At each end of a row of 22 plastic comb fingers on a 22.2 mm shaft, something must fill the space up to the frame and also carry a basket's hook. The fingers take up 413.6 mm of the 492.8 mm between the frame's faces, and the whole row may grow by 3.1 mm in hot sun without being squeezed. With the end finger's face as datum, the 2 mm hook hangs about 20 mm out on a seat 27 mm across, but a user may lower it up to 8 mm too near the fingers; it brings 32 N down and about 40 N forward. The yearly need is 8,000, for outdoor use.

Length comes first. Two sleeves of 37.3 mm and the fingers make 488.2 mm, which leaves 4.6 mm of end play against 3.1 mm of growth.

The sleeve is a polypropylene moulding with a 22.6 mm bore and a 27 mm outside that seats the hook. A cone starts 8.5 mm from the fingers, 43 mm across, and runs down to the seat in about 8 mm. That is a slope of some 48°, steep enough for a hook that lands 8 mm aside to slide down under the basket's weight. The cone ends about 17 mm from the fingers, so the hook hangs clear of it and the basket doesn't squeeze the row.

A solid cone would be a thick lump on a thin sleeve, so it is hollowed from its wide end. Bore and outside are drafted by 0.75° both ways from the cone's rim, where the mould parts.

The part in FreeCAD (millimetres):

```python
"""Spacer. A sleeve with a hollow cone; the fingers lie behind the cone, the hook ahead of it.

Z = 0 is the cone's rim, 8.5 from the end finger's face, and Z runs toward the hook.
"""

import math
import FreeCAD as App
import Part
from FreeCAD import Vector

DRAFT = 0.75
TUBE_D = 22.2
BOSS_BORE = TUBE_D + 0.4
SPACER_D, SPACER_L = 27, 37.3  # ends a row of fingers, leaves it room to grow in the sun, and carries a basket's hook
CONE_D, CONE_AT, CONE_L, CONE_WALL = 43, 8.5, 8.2, 2  # leads the hook onto its seat from 8 aside


def ring_section(bore, outside, height):
    """Section of a drafted hub that stands on the parting plane, or hangs under it."""
    lean = abs(height) * math.tan(math.radians(DRAFT))
    return [(bore / 2, 0), (outside / 2, 0), (outside / 2 - lean, height), (bore / 2 + lean, height)]


def turned(corners):
    """Ring with the given section, turned about Z."""
    points = [Vector(x, 0, z) for x, z in corners]
    face = Part.Face(Part.makePolygon(points + points[:1]))
    return face.revolve(Vector(0, 0, 0), Vector(0, 0, 1), 360)


hub, rim = SPACER_D / 2, CONE_D / 2
spacer = (
    turned(ring_section(BOSS_BORE, SPACER_D, SPACER_L - CONE_AT))
    .fuse(turned(ring_section(BOSS_BORE, SPACER_D, -CONE_AT)))
    .fuse(turned([(hub - 1, 0), (rim, 0), (rim, 1), (hub - 0.1, CONE_L), (hub - 1, CONE_L)]))
    .cut(turned([(hub, 0), (rim - CONE_WALL, 0), (hub + CONE_WALL, CONE_L / 2), (hub + 0.1, CONE_L / 2)]))
    .removeSplitter()
)

result = spacer
Part.show(result)
```
